- Stiffens the brackets by which a round slurry tank stands on four castors. Each bracket has room for two ribs.
- Datum: the tank's axis and the bracket's upper face. The tank's shell has a radius of 355 mm and is 3 mm thick.
- The bracket is a flat 304 plate, 4 mm thick and 84 mm wide, welded to the shell and reaching out to 455 mm.
- The castor's stem comes through it at 420 mm, with a flange nut 22 mm across that a spanner must reach. The castor swivels, and its wheel trails the stem by 18 mm.
- The full tank weighs about 230 kg. On an uneven floor two castors may carry it all.
- Above the bracket, 190 mm of shell are free.
- Slurry drips on it.
- 240 a year.

Two castors sharing 230 kg take 1.13 kN each. With the wheel swivelled outward, that acts 83 mm outside the shell and bends the bracket with 94 N m. A plate of 84 x 4 mm alone would see about 420 MPa, more than 304 bears without yielding.

Two upright ribs, 4 mm thick and 90 mm high at the shell, bring the stress at their root to about 9 MPa. The height also spreads the load over the thin shell. Outward the rib slopes down to 20 mm at its tip, 10 mm short of the bracket's end, which leaves room for a weld round it.

The ribs stand 20 mm to each side of the stem. That leaves 36 mm between them for the nut and a socket spanner.

The rib is a flat laser-cut piece of 304, like the parts it is welded to, and the same on both sides.

CAD program (OpenSCAD, mm):

```openscad
// Castor rib. x runs outward from the tank's axis, and y = 0 is the middle of the rib's thickness.
// z = 0 is the floor, 79 mm below the bracket's upper face.

$fn = 96;

TANK_D = 710;
CASTOR_TOP = 75;
CASTOR_BRACKET_T = 4;
CASTOR_TIP = 455;
CASTOR_RIB_Y = 20;

t = CASTOR_BRACKET_T;
root = sqrt(pow(TANK_D, 2) / 4 - pow(CASTOR_RIB_Y - t / 2, 2));
tip = CASTOR_TIP - 10;
foot = CASTOR_TOP + t;

module rib() {
    rotate([90, 0, 0])
        linear_extrude(height = t, center = true)
            polygon([
                [root, foot],
                [tip, foot],
                [tip, foot + 20],
                [root + 15, foot + 90],
                [root, foot + 90]
            ]);
}

rib();
```
